This shaft carries the rotor of a servo motor and is also its output; 5,000 are needed a year. Stations count rearward from the mounting face. The customer's coupling needs 19 k6 from -40 to 0, a 6 x 30 mm key seat 5 mm from the end and an M6 end thread. Bearings sit from 12.5 to 27.5 mm (25 mm bore, kept on by a 1.2 mm circlip) and from 176 to 188 mm (17 mm bore). Rotor packs with a 26.02 mm bore fill 44 to 152 mm on two opposite 4 x 104 mm keys, with a 26 mm bore ring, 6 mm thick, at each end. An encoder needs a 1:10 cone, 9.25 mm wide, and an M4 thread at the rear end, 192 mm. Loads are 28.3 Nm, 1,050 N radial at -20 mm and 160 N thrust.

The bearings, rings and packs slide on from one end or the other, so the diameters fall away from a single 31 mm collar between 27.5 and 38 mm. It stops the front bearing on one side and the first ring on the other. Behind it come the 26.06 mm rotor seat, a 22 mm neck and the 17 mm bearing seat.

The keyed end decides the strength. Taken as a 15.5 mm circle, it sees about 43 MPa in bending and 39 MPa in torsion, well within C45.

It is turned from bar, the key seats are milled and the fits ground, with reliefs 0.2 mm deep where the wheel runs out at a shoulder. The two rotor key seats lie opposite each other, so they do not upset the balance.

CAD program (FreeCAD, mm):

```python
"""Shaft."""

import math
import FreeCAD as App
import Part
from FreeCAD import Vector

LEAD_IN = 0.5
PITCH = {3: 0.5, 4: 0.7, 6: 1}
FRONT_BEARING, REAR_BEARING = (25, 52, 15, 33.6), (17, 40, 12, 24.4)
FRONT_BEARING_AT, REAR_BEARING_AT = 12.5, 176
K6 = 0.01
SHAFT_CLIP = (23.9, 1.2, 1.3)
CORE_AT, PACKS, PACK = 44, 3, 36
CORE = PACKS * PACK
CORE_END = CORE_AT + CORE
RING_T = 6
ROTOR_KEY, ROTOR_KEY_SEAT, KEY_SIDES = (4, 104), 2.5, (0, 180)  # keys and keyways stand in opposite pairs, for balance
END_D, END, END_CHAMFER = 19, 40, 0.8
KEY, KEY_SEAT, KEY_FROM, KEY_TIGHT = (6, 30), 3.5, 5, 0.02
CENTRE_D, END_THREAD, END_HOLE = 9.6, 16, 21
SHOULDER_D = 31
PACK_SEAT_D = 26
RING_TIGHT = 0.06
NECK_D = 22
SHAFT_END = 192
RELIEF_W, RELIEF = 2, 0.2
TAPER_D, TAPER, TAPER_DEPTH, TAPER_THREAD = 9.25, 0.1, 10, 19  # the encoder's 1:10 cone


def lean(height, angle):
    return height * math.tan(math.radians(angle))


def drilled_depth(size, thread):
    return thread + 3 * PITCH[size]


def tap_hole(shape, spot, direction, size, thread, depth):
    """Cut a blind thread that runs from the spot along the direction, with its deeper drilled hole."""
    shape = shape.cut(Part.makeCylinder(size / 2, thread, spot, direction))
    return shape.cut(Part.makeCylinder((size - PITCH[size]) / 2, depth, spot, direction))


def keyway(width, length, floor, middle, side):
    """A round-ended slot along the shaft, from its floor outwards, turned to its side."""
    r = (width - KEY_TIGHT) / 2
    top, bottom = middle + length / 2 - r, middle - length / 2 + r
    a, b = Vector(floor, r, top), Vector(floor, -r, top)
    c, d = Vector(floor, -r, bottom), Vector(floor, r, bottom)
    outline = Part.Wire([
        Part.Arc(a, Vector(floor, 0, top + r), b).toShape(),
        Part.LineSegment(b, c).toShape(),
        Part.Arc(c, Vector(floor, 0, bottom - r), d).toShape(),
        Part.LineSegment(d, a).toShape(),
    ])
    slot = Part.Face(outline).extrude(Vector(width, 0, 0))
    return slot.rotated(Vector(0, 0, 0), Vector(0, 0, 1), side)


SHAFT_STEPS = [(END_D + K6, 0), (FRONT_BEARING[0] + K6, FRONT_BEARING_AT + FRONT_BEARING[2]), (SHOULDER_D, CORE_AT - RING_T),
               (PACK_SEAT_D + RING_TIGHT, CORE_END + RING_T + 1), (NECK_D, REAR_BEARING_AT), (REAR_BEARING[0] + K6, SHAFT_END)]
KEY_AT, ROTOR_KEY_AT = KEY_FROM + KEY[1] / 2 - END, CORE_AT + CORE / 2


def shaft_grooves():
    """Grinding reliefs at the shoulders and the circlip's groove: root diameter, from, width."""
    front, rear = SHAFT_STEPS[:2], [(SHAFT_STEPS[k][0], SHAFT_STEPS[k - 1][1]) for k in (3, 5)]
    return [*((round(d - 2 * RELIEF, 1), z - RELIEF_W, RELIEF_W) for d, z in front), *((round(d - 2 * RELIEF, 1), z, RELIEF_W) for d, z in rear),
            (SHAFT_CLIP[0], FRONT_BEARING_AT - SHAFT_CLIP[1], SHAFT_CLIP[2])]


def rims(shape, d, z):
    return [e for e in shape.Edges if isinstance(e.Curve, Part.Circle)
            and abs(e.Curve.Radius - d / 2) < 0.1 and abs(e.Curve.Center.z - z) < 0.1]


steps = []
start = -END
for d, end in SHAFT_STEPS:
    steps.append(Part.makeCylinder(d / 2, end - start, Vector(0, 0, start)))
    start = end
shaft = steps[0].multiFuse(steps[1:]).removeSplitter()
shaft = shaft.makeChamfer(END_CHAMFER, rims(shaft, END_D, -END))
shaft = shaft.makeChamfer(LEAD_IN, [*rims(shaft, SHAFT_STEPS[1][0], 0), *rims(shaft, *SHAFT_STEPS[3]), *rims(shaft, *SHAFT_STEPS[5])])
for d, z, width in shaft_grooves():
    ring = Part.makeCylinder(SHOULDER_D, width, Vector(0, 0, z)).cut(Part.makeCylinder(d / 2, width, Vector(0, 0, z)))
    shaft = shaft.cut(ring)

# Centre hole with its M6 thread
front_end = Vector(0, 0, -END)
shaft = shaft.cut(Part.makeCone(CENTRE_D / 2, 0, lean(CENTRE_D / 2, 60), front_end))
shaft = tap_hole(shaft, front_end, Vector(0, 0, 1), 6, END_THREAD, END_HOLE)

# Cone and M4 thread for the encoder
small = (TAPER_D - TAPER * TAPER_DEPTH) / 2
shaft = shaft.cut(Part.makeCone(small, TAPER_D / 2, TAPER_DEPTH, Vector(0, 0, SHAFT_END - TAPER_DEPTH)))
shaft = tap_hole(shaft, Vector(0, 0, SHAFT_END), Vector(0, 0, -1), 4, TAPER_THREAD, drilled_depth(4, TAPER_THREAD))

rotor_seats = [(ROTOR_KEY, PACK_SEAT_D / 2 - ROTOR_KEY_SEAT, ROTOR_KEY_AT, side) for side in KEY_SIDES]
for (width, length), floor, middle, side in ((KEY, END_D / 2 - KEY_SEAT, KEY_AT, 0), *rotor_seats):
    shaft = shaft.cut(keyway(width, length, floor, middle, side))

result = shaft.removeSplitter()
Part.show(result)
```
